This is the outer winding of one phase in a 75 kVA dry-type transformer: 480 V and 52 A, on a core at 3.75 V a turn, with taps so that an electrician can bring the no-load output back within 2% when the supply is 4% high to 9% low. It is wound on a barrier of 151 x 246 mm with 34 mm corners, in a coil 356 mm high with 12 mm of edge insulation at each end; coils stand at 205 mm centres and need 8 mm of air between them. Its start must reach a terminal foot whose top lies 110 mm below the coil, 70 mm right of its axis and 170 to 218 mm forward, passing over an earthed flange 30 mm below the coil that reaches 140 mm forward, while a jumper with an M6 ring lug connects the chosen tap at the front; cooling is by rising air at 40 °C, and 900 are needed a year.

480 / 3.75 gives 128 turns. I wind 134 in wrapped aluminium wire of 9 x 4.25 mm, which carries 52 / 38.25 = 1.36 A/mm².

Taps come at 134, 131, 128, 125, 122, 118 and 115 turns. The widest gap is four turns, so the output is at most 2 / 120 = 1.7% out. Three layers of 34 turns lie underneath, which puts every tap in the fourth, on the outside.

Each tap is the wire itself, drawn out into a loop 6.6 mm wide inside for an M6 bolt, so the winding has no joint. The loops alternate 22 mm left and right of the middle, which spreads them out for the lugs.

The start is the same wire too. It leaves the inner layer at the front right corner, passes 22 mm above the flange and drops to the foot.

The build is 20 mm, which leaves 14 mm between coils. A 10 mm duct halfway through it opens at front and rear only, as the sides have no room.

The model, in CadQuery:

```python
"""Primary winding. One length of wire without a joint: its start comes down through the collar and drops past the clamp to its terminal, and its taps are loops.

z = 0 is the underside of the winding, 12 mm above the coil's: the collar, its edge insulation, lies between. The front faces -y."""

import cadquery as cq

SIDES = (-1, 1)
CLEAR = {4: 4.5, 6: 6.6, 8: 9, 10: 11, 12: 13.5}
WALL_T = 2
FOOT_H = 94
FLOOR_Z = FOOT_H + WALL_T
LEG_W = 85
STACK = 138
WINDOW_H = 380
CORE_H = WINDOW_H + 2 * LEG_W
PAD_T = 10
RAIL_H = 60
RAIL_Z = FLOOR_Z + PAD_T
RAIL_TOP = RAIL_Z + RAIL_H
POST_H = 110
FRAME_Z0 = RAIL_TOP + POST_H
CLAMP_H = 80
CLAMP_PROUD = 13
LOWER_CLAMP_Z = FRAME_Z0 + CLAMP_H / 2
CORE_Z0 = FRAME_Z0 + CLAMP_PROUD
CORE_ZM = CORE_Z0 + CORE_H / 2
SEAT_Z0 = LOWER_CLAMP_Z + CLAMP_H / 2
WINDING_H, COLLAR_H = 332, 12
COIL_H = WINDING_H + 2 * COLLAR_H
COIL_Z0 = CORE_ZM - COIL_H / 2
DUCT = 10
DUCT_END = 1.5
TUBE_T = 2
BARRIER_T = 1
WEDGE_T = 3
TUBE_PLAY, TUBE_CORNER = 2, 3
SECONDARY_BUILD = 18
PRIMARY_BUILD, PRIMARY_WIRE = 20, (9, 4.25)  # aramid-wrapped aluminium
PRIMARY_LAYERS, LAYER_TURNS, TURN_PITCH = 4, 34, 9.4
SEAM_W, SEAM_DEEP = 3.6, 0.4
INNER_TURNS = (PRIMARY_LAYERS - 1) * LAYER_TURNS
TUBE_IN = (LEG_W / 2 + TUBE_PLAY, STACK / 2 + WEDGE_T)
COIL_FLAT = TUBE_IN[0] - TUBE_CORNER
TUBE_OUT = (TUBE_IN[0] + TUBE_T, TUBE_IN[1] + TUBE_T)
SECONDARY_IN = (TUBE_OUT[0], TUBE_OUT[1] + DUCT)
SECONDARY_OUT = (SECONDARY_IN[0] + SECONDARY_BUILD, SECONDARY_IN[1] + SECONDARY_BUILD + DUCT)
BARRIER_IN = (SECONDARY_OUT[0] + DUCT, SECONDARY_OUT[1] + DUCT)
PRIMARY_IN = (BARRIER_IN[0] + BARRIER_T, BARRIER_IN[1] + BARRIER_T)
PRIMARY_OUT = (PRIMARY_IN[0] + PRIMARY_BUILD, PRIMARY_IN[1] + PRIMARY_BUILD + DUCT)
TAP_TURNS = (134, 131, 128, 125, 122, 118, 115)
TAP_X, TAP_REACH, TAP_ROOT_R = 22, 18, 4
TAPS = [(-SIDES[k % 2] * TAP_X, WINDING_H - (turn - INNER_TURNS) * TURN_PITCH) for k, turn in enumerate(TAP_TURNS)]  # the outer layer runs downward
BAR_T = 6
LEAD_Z = SEAT_Z0 + 16
H_LOOP_Z = 270
START_DROP_AT = 38
START_L = 72
START_TURN = 14


def bent(path, t, width):
    """Sheet t thick that lies to the left of a path in the YZ plane; the inside radius is t."""
    points = [cq.Vector(*p) for p in path]
    ways = [(b - a).normalized() for a, b in zip(points, points[1:])]
    lefts = [cq.Vector(-w.y, w.x) for w in ways]
    mitres = [lefts[0], *((a + b) * (1 / (1 + a.dot(b))) for a, b in zip(lefts, lefts[1:])), lefts[-1]]
    others = [p + m * t for p, m in zip(points, mitres)]
    outline = [(p.x, p.y) for p in points + others[::-1]]
    sheet = cq.Workplane("YZ").workplane(offset=-width / 2).polyline(outline).close().extrude(width)
    for a, b, near, far in zip(ways, ways[1:], points[1:], others[1:]):
        inside, outside = (far, near) if a.cross(b).z > 0 else (near, far)
        for corner, radius in ((inside, t), (outside, 2 * t)):
            sheet = sheet.edges(cq.selectors.NearestToPointSelector((0, corner.x, corner.y))).fillet(radius)
    return sheet


def coil_block(contour):
    """Everything inside a contour of the coil, over the height of the winding."""
    x, y = contour
    return cq.Workplane("XY").rect(2 * x, 2 * y).extrude(WINDING_H).edges("|Z").fillet(x - COIL_FLAT)


def end_ducts(inner, outer):
    """The ducts that lie halfway through a winding's build, one at each end."""
    a, b = (inner[0] + outer[0]) / 2, (inner[1] + outer[1] - DUCT) / 2
    room = cq.Workplane("XY").rect(2 * (a - DUCT_END), 2 * outer[1]).extrude(WINDING_H)
    return coil_block((a, b + DUCT)).intersect(room).cut(coil_block((a, b)))


def turn_seam():
    """The crease that the varnish leaves between two turns of the outer layer."""
    x, y = PRIMARY_OUT
    flat = y - (x - COIL_FLAT)
    contour = (
        cq.Workplane("XY")
        .moveTo(x, 0)
        .lineTo(x, flat)
        .tangentArcPoint((COIL_FLAT, y), relative=False)
        .lineTo(-COIL_FLAT, y)
        .tangentArcPoint((-x, flat), relative=False)
        .lineTo(-x, -flat)
        .tangentArcPoint((-COIL_FLAT, -y), relative=False)
        .lineTo(COIL_FLAT, -y)
        .tangentArcPoint((x, -flat), relative=False)
        .close()
    )
    return (
        cq.Workplane("XZ")
        .polyline([(x - SEAM_DEEP, 0), (x + SEAM_DEEP, -SEAM_W), (x + SEAM_DEEP, SEAM_W)])
        .close()
        .sweep(contour)
    )


def tap_loop():
    """The turn itself, drawn out of the coil's face (y = 0) round a pin and stripped; the jumper's bolt stands upright in it."""
    wide, thick = PRIMARY_WIRE
    half = CLEAR[6] / 2 + thick
    root, foot = half + TAP_ROOT_R, half + 2 * TAP_ROOT_R
    return (
        cq.Workplane("XY", origin=(0, 0, -wide / 2))
        .moveTo(-foot, thick)
        .lineTo(-foot, 0)
        .lineTo(-root, 0)
        .tangentArcPoint((-half, -TAP_ROOT_R), relative=False)
        .lineTo(-half, -TAP_REACH)
        .threePointArc((0, -TAP_REACH - half), (half, -TAP_REACH))
        .lineTo(half, -TAP_ROOT_R)
        .tangentArcPoint((root, 0), relative=False)
        .lineTo(foot, 0)
        .lineTo(foot, thick)
        .close()
        .moveTo(0, -(TAP_REACH + TAP_ROOT_R) / 2)
        .slot2D(TAP_REACH - TAP_ROOT_R + CLEAR[6], CLEAR[6], 90)
        .extrude(wide)
    )


wide, thick = PRIMARY_WIRE
seam, loop, drop = turn_seam(), tap_loop(), -START_DROP_AT - thick
high, low = (z + BAR_T + thick - COIL_Z0 - COLLAR_H for z in (LEAD_Z, H_LOOP_Z))
start = [(-thick, 0), (-thick, high), (drop, high), (drop, low), (-START_L, low)]

winding = coil_block(PRIMARY_OUT).cut(coil_block(PRIMARY_IN)).cut(end_ducts(PRIMARY_IN, PRIMARY_OUT))
seam_heights = [WINDING_H - (turn + 0.5) * TURN_PITCH for turn in range(max(TAP_TURNS) - INNER_TURNS + 1)]
winding = winding.cut(seam.newObject([seam.val().translate(cq.Vector(0, 0, z)) for z in seam_heights]))
for x, z in TAPS:
    winding = winding.union(loop.translate((x, -PRIMARY_OUT[1], z)))

# The first turn leaves the inner layer on the coil's front right corner
radius = PRIMARY_IN[0] - COIL_FLAT
lead = (
    bent(start, thick, wide)
    .translate((0, -radius, 0))
    .rotate((0, 0, 0), (0, 0, 1), START_TURN)
    .translate((COIL_FLAT, radius - PRIMARY_IN[1], 0))
)

result = winding.union(lead)
```
